- Job: rides on a guide block at one end of a printer's crossbeam and carries two belt idlers and the beam rail's sliding block.
- Datum: centre of the guide block's top; x along its rail, y outward, z up.
- Guide block: 40 mm wide in y, M3 threads on 28 × 28, 3.5 deep.
- Idlers: on one upright M8 axle at y = 30.5. The stack is 45.4 mm tall from z = 1.65, with spacers 12 mm across at both ends, and is pushed in ready built from the outer end.
- Sliding block: seats at x = 25.4, centred on y = 3, z = 22.15; M3 threads on 15 (y) × 28 (z), 3.5 deep.
- Stop pad: on the face at x = -25.4, two M3 screws at y = ±5, z = 16.
- The carriage stops against the inner end at y = -20. Its belt clamp, 22 wide and 25.4 high, enters 22 mm, centred on z = 20.65.
- Belts pull inward with up to 170 N.
- One a year.

The clamp and belts must pass inside, and the axle wants support above and below the idlers. Square tube, 50.8 mm with a 3.175 mm wall, does both. I cut 59 mm of it in 6063-T6 and mill the rest.

Under the floor a 1 mm step fits over the block. Its shoulder at y = 20 bears on the block's outer side, so the inward belt pull seats the tube and keeps it square instead of shearing four M3 screws.

Floor and roof have a channel 45.5 mm high, with a lead-in. The stack slides along it until the 12 mm spacers meet its end, which puts them under the 8.1 mm axle holes.

The screws for the sliding block go in from inside the tube. Their 3.4 mm holes are in one wall, and 6.5 mm holes opposite let heads and key through. Holes in the roof do the same for the key to the floor screws. The two stop pad holes are tapped M3. Both side walls end at y = 20.

The model, in CadQuery:

```python
"""P2 tube. Its underside at the shoulder is z = 0, which is 1 mm below the guide block's top."""

import cadquery as cq

INCH = 25.4
SIDES = (1, -1)
LEAD_IN = 0.4
M3 = (3, 0.5)
M3_CLEAR = 3.4
NO_6_CLEAR = 3.7
PROFILE = 40
PLATE_T = INCH / 4
PLATE_TOP = PROFILE + PLATE_T
SEAT_DEEP = 1
Y_RAIL_Y = 198.5
X_RAIL_Z = 81.5
BLOCK_W = 40
BLOCK_H = 14
BLOCK_ACROSS = 28
Y_BLOCK_ALONG = 28
X_BLOCK_ALONG = 15
EXPANSION_Y = 201.5  # the sliding block is fixed to this tube and lets the beam's rail slide as the frame warms
TUBE, WALL = 2 * INCH, INCH / 8
BORE = TUBE - 2 * WALL
Y_RAIL_Z = PLATE_TOP - SEAT_DEEP
REGISTER = 1  # step under a moving tube, whose shoulder lies against the block's side
TUBE_Z = Y_RAIL_Z + BLOCK_H - REGISTER
TUBE_L = 59
TUBE_IN = -BLOCK_W / 2  # inner end, from the rail's middle
WALL_END = BLOCK_W / 2  # the side walls end here, to let the belts out
AXLE_Y = 229
AXLE_HOLE = 8.1
AXLE_OUT = AXLE_Y - Y_RAIL_Y
DRIVER_HOLE = 6.5  # in the wall opposite the sliding block, for its screws
PAD_SCREWS = 10
PAD_SCREW_Z = 17
CHANNEL_H, CHANNEL_R, CHANNEL_PLAY = 45.5, 5, 0.1  # milled in floor and roof: it guides a stack in and stops it under the axle
SLEEVE_D = 12
CHANNEL_W, CHANNEL_END = SLEEVE_D + CHANNEL_PLAY + 2 * CHANNEL_R, AXLE_OUT - (SLEEVE_D + CHANNEL_PLAY) / 2


def square(along, across):
    """The corners of a hole pattern."""
    return [(i * along / 2, j * across / 2) for i in SIDES for j in SIDES]


TUBE_HOLES = square(Y_BLOCK_ALONG, BLOCK_ACROSS)
X_BLOCK_HOLES = square(X_BLOCK_ALONG, BLOCK_ACROSS)
EXPANSION_HOLES = [(EXPANSION_Y - Y_RAIL_Y + u, X_RAIL_Z - TUBE_Z + v) for u, v in X_BLOCK_HOLES]
PAD_HOLES = [(s * PAD_SCREWS / 2, PAD_SCREW_Z) for s in SIDES]


def pulley_tube(hole):
    """The holes in the roof let the driver through to the screws in the floor."""
    side_walls = (
        cq.Workplane("XY")
        .pushPoints([(s * (TUBE - WALL) / 2, WALL_END) for s in SIDES])
        .box(WALL, TUBE_L, TUBE, centered=(True, False, False))
    )
    channel = (
        cq.Workplane("XZ", origin=(0, CHANNEL_END, TUBE / 2))
        .placeSketch(cq.Sketch().rect(CHANNEL_W, CHANNEL_H).vertices().fillet(CHANNEL_R).reset())
        .extrude(-TUBE_L)
    )
    lead_in = (
        cq.Workplane("XZ", origin=(0, TUBE_IN + TUBE_L, TUBE / 2))
        .placeSketch(
            cq.Sketch()
            .rect(CHANNEL_W + 2 * LEAD_IN, CHANNEL_H + 2 * LEAD_IN)
            .vertices()
            .fillet(CHANNEL_R + LEAD_IN)
            .reset()
        )
        .extrude(2 * LEAD_IN, taper=45)
    )
    return (
        cq.Workplane("XZ", origin=(0, TUBE_IN, TUBE / 2))
        .rect(TUBE, TUBE)
        .rect(BORE, BORE)
        .extrude(-TUBE_L)
        .cut(side_walls)
        .cut(channel)
        .cut(lead_in)
        .copyWorkplane(cq.Workplane("XY", origin=(0, 0, TUBE)))
        .pushPoints(TUBE_HOLES)
        .hole(hole)
        .copyWorkplane(cq.Workplane("XY", origin=(0, 0, TUBE)))
        .pushPoints([(0, AXLE_OUT)])
        .cskHole(AXLE_HOLE, AXLE_HOLE + 2 * LEAD_IN, 90)
    )


def moving_tube(pad_side):
    """The belts pull the register's shoulder against the block, which holds the tube square to the Y rail."""
    return (
        pulley_tube(NO_6_CLEAR)
        .cut(cq.Workplane("XY").box(TUBE, BLOCK_W, REGISTER, centered=(True, True, False)))
        .copyWorkplane(cq.Workplane("YZ", origin=((pad_side * (TUBE - WALL) + WALL) / 2, 0, 0)))
        .pushPoints(PAD_HOLES)
        .hole(M3[0], WALL)
    )


result = (
    moving_tube(-1)
    .copyWorkplane(cq.Workplane("YZ", origin=(TUBE / 2, 0, 0)))
    .pushPoints(EXPANSION_HOLES)
    .hole(M3_CLEAR, WALL)
    .copyWorkplane(cq.Workplane("YZ", origin=(-BORE / 2, 0, 0)))
    .pushPoints(EXPANSION_HOLES)
    .hole(DRIVER_HOLE, WALL)
)
```
